A toy car's battery is taken out from below for each charge. This door closes its bay. Datum: the bay's underside; x left, y rear, z up, in mm.

- Openings to cover: battery, x ±26.5, y −47 to 27; plug pocket, x 28.3 to 42.2, y −16 to 24. The walls round them are 1.8 thick.
- On the left the chassis has two lips with slots 2.3 high. One ends at x 29.8, y −44 to −26; the other at x 45.5, y −12 to 20.
- On the right, at (−31.5, −10), is an M3 threaded insert, 4 deep.
- No loose part may drop off when the door is opened.
- It may reach 15 below the datum.
- Load: the 95 g pack, up to 13 N in a knock.
- One a year.

Opening at every charge asks for one screw that can't be lost. The left edge reaches 1.2 mm past the walls and slides over the two lips, so a single screw on the right is enough.

That screw is a necked M3 x 10 that stays in the door. It sits in a hollow boss, 8.6 mm across and 6.5 mm deep, into which its thread sinks when undone. A 5 mm retaining washer is pushed down a 4.8 mm bore into a groove. The thread is wound through the washer and can't fall back.

The plate is 2 mm thick. The pack's push is held by the screw and the lips alone, up to 77 mm apart. As there is one screw, only a strip 30 mm wide is counted: 30 x 2² / 6 = 20 mm³. With 13 N in the middle its stress is 13 x 77 / 4 / 20 mm³ = 12.5 MPa, and printed PA12 stands about 45 MPa. It leaves 0.3 mm of play in the slots. Three shallow grooves give a thumb its grip.

The door is printed in PA12 powder; the undercut groove in the boss would complicate a mould.

CAD program (CadQuery, mm):

```python
"""Battery door. Its tongues slide over the lips, and its screw stays in it.

The datum, the bay's underside, lies at z = 35.5 here; x and y are the brief's.
"""

import cadquery as cq

WALL = 1.8
GAP = 0.3  # running play between printed faces
PACK, PACK_PLAY = (52, 73, 15), 0.5  # five of the largest IEC HR6 cells side by side, with links and sleeve
BAY_REAR = 27
BAY_Z = 35.5
BAY_X, BAY_FRONT = PACK[0] / 2 + PACK_PLAY, BAY_REAR - PACK[1] - 2 * PACK_PLAY
POCKET_X = 42.2
POCKET_Y = (-16, 24)
DOOR_SCREW, DOOR_T, DOOR_TONGUE = (-31.5, -10), 2, 1.2
DOOR_BOSS_D, DOOR_BOSS_H, DOOR_LAND = 8.6, 6.5, 1.2  # undone, the screw's thread sinks into the hollow boss
DOOR_SCREW_D = 3
RETAINER_D = 5
RETAINER_T = 0.5
RETAINER_SQUEEZE = 0.2


def plate(inside, start, end):
    """A rounded plate that reaches from the bay's left wall to a tongue on the right."""
    length = BAY_X + inside + 2 * WALL + DOOR_TONGUE
    return (
        cq.Workplane("XY", origin=(-BAY_X - WALL + length / 2, (start + end) / 2, BAY_Z))
        .rect(length, end - start + 2 * (WALL - GAP))
        .extrude(-DOOR_T)
        .edges("|Z")
        .fillet(2)
    )


def hollow(lead=0.3):
    """The boss's stepped hole, with a lead-in at the mouth and a groove for the retainer."""
    bore_r = (RETAINER_D - RETAINER_SQUEEZE) / 2
    groove_r = (RETAINER_D + GAP) / 2
    screw_r = (DOOR_SCREW_D + 0.4) / 2
    floor = DOOR_LAND - DOOR_BOSS_H
    groove_top = floor + RETAINER_T + 0.2
    return (
        cq.Workplane("XZ", origin=(*DOOR_SCREW, BAY_Z))
        .polyline([
            (0, 0),
            (bore_r + lead, 0),
            (bore_r, -lead),
            (bore_r, groove_top),
            (groove_r, groove_top),
            (groove_r, floor),
            (screw_r, floor),
            (screw_r, -DOOR_BOSS_H),
            (0, -DOOR_BOSS_H),
        ])
        .close()
        .revolve(360, (0, 0), (0, 1))
    )


screw_tab = (
    cq.Workplane("XY", origin=(DOOR_SCREW[0] + 3, DOOR_SCREW[1], BAY_Z))
    .slot2D(DOOR_BOSS_D + 6, DOOR_BOSS_D)
    .extrude(-DOOR_T)
)
boss = cq.Workplane("XY", origin=(*DOOR_SCREW, BAY_Z)).circle(DOOR_BOSS_D / 2).extrude(-DOOR_BOSS_H)
grip = (  # thumb grip
    cq.Workplane("XY", origin=(0, DOOR_SCREW[1], BAY_Z - DOOR_T))
    .pushPoints([(x, 0) for x in (-20, -17, -14)])
    .box(1.4, 16, 1)
)

door = (
    plate(BAY_X, BAY_FRONT, BAY_REAR)
    .union(plate(POCKET_X, *POCKET_Y))
    .union(screw_tab)
    .union(boss)
    .cut(hollow())
    .cut(grip)
)

result = door
```
